A wearable frame has a 3 mm plywood plate along the forearm. Two upright rails stiffen its front, but they only begin 117 mm from the plate's rear edge. Behind them the plate is thin and carries a side arm that gets pulled. This part stiffens that stretch from below, once on each side.

- All positions are measured from the plate's rear edge.
- The plate has three slots in one line, centred at 56.5, 110 and 139 mm. Each is 4.8 mm long and 2.9 mm wide, and goes right through.
- The part must overlap the rails by at least 20 mm.
- It carries a bending moment of up to 700 N mm in its upright plane.
- The user fits it by hand, without glue or tools. It may brush against clothing.
- 6,000 a year.

The plate bends because it is thin, so the remedy is depth: a strip standing on edge under it. I cut it from 3 mm birch plywood by laser, with the grain along its length.

It is 11 mm deep. If one keel takes the whole 700 N mm, the stress is 700 / (3 x 11² / 6) = 11.6 MPa, well under the roughly 65 MPa that the sheet bears along its grain.

It runs from 51.5 to 144 mm, which overlaps the rails by 27 mm, so the bending passes from one to the other without a soft spot between them. Three tabs, 5 mm long and 3 mm high, fill the slots and end flush with the plate's upper face. They are 0.2 mm longer than the slots and hold by that grip, and a 0.5 mm lead-in starts them. The two lower corners are rounded to 4 mm so that they don't catch on a sleeve.

The part in FreeCAD (millimetres):

```python
"""Side keel."""

import FreeCAD as App
import Part
from FreeCAD import Vector
from math import cos, radians, sin

T = 3
LEAD = 0.5                      # lead-in of pegs and tabs
TAB_SHORT = 5
KEEL_H = 11
SIDE_KEEL_TABS = (56.5, 110, 139)


def tabs(*roots, length, z, height=T):
    """Tabs with a lead-in."""
    half = length / 2
    corners = (-half, 0), (-half, height - LEAD), (LEAD - half, height), (half - LEAD, height), (half, height - LEAD), (half, 0)
    return [Vector(root + x, y, z) for root in roots for x, y in corners]


places = SIDE_KEEL_TABS

rear, front = places[0] - TAB_SHORT, places[-1] + TAB_SHORT
radius = 4
bottom = -T / 2
dx, dy = radius * cos(radians(45)), radius * sin(radians(45))

top = Part.makePolygon([
    Vector(rear, radius - KEEL_H, bottom),
    Vector(rear, 0, bottom),
    *tabs(*places, length=TAB_SHORT, z=bottom),
    Vector(front, 0, bottom),
    Vector(front, radius - KEEL_H, bottom),
])
front_corner = Part.Arc(
    Vector(front, radius - KEEL_H, bottom),
    Vector(front - radius + dx, radius - KEEL_H - dy, bottom),
    Vector(front - radius, -KEEL_H, bottom),
)
keel = Part.LineSegment(Vector(front - radius, -KEEL_H, bottom), Vector(rear + radius, -KEEL_H, bottom))
rear_corner = Part.Arc(
    Vector(rear + radius, -KEEL_H, bottom),
    Vector(rear + radius - dx, radius - KEEL_H - dy, bottom),
    Vector(rear, radius - KEEL_H, bottom),
)

profile = Part.Wire(top.Edges + [front_corner.toShape(), keel.toShape(), rear_corner.toShape()])
result = Part.Face(profile).extrude(Vector(0, 0, T))
Part.show(result)
```
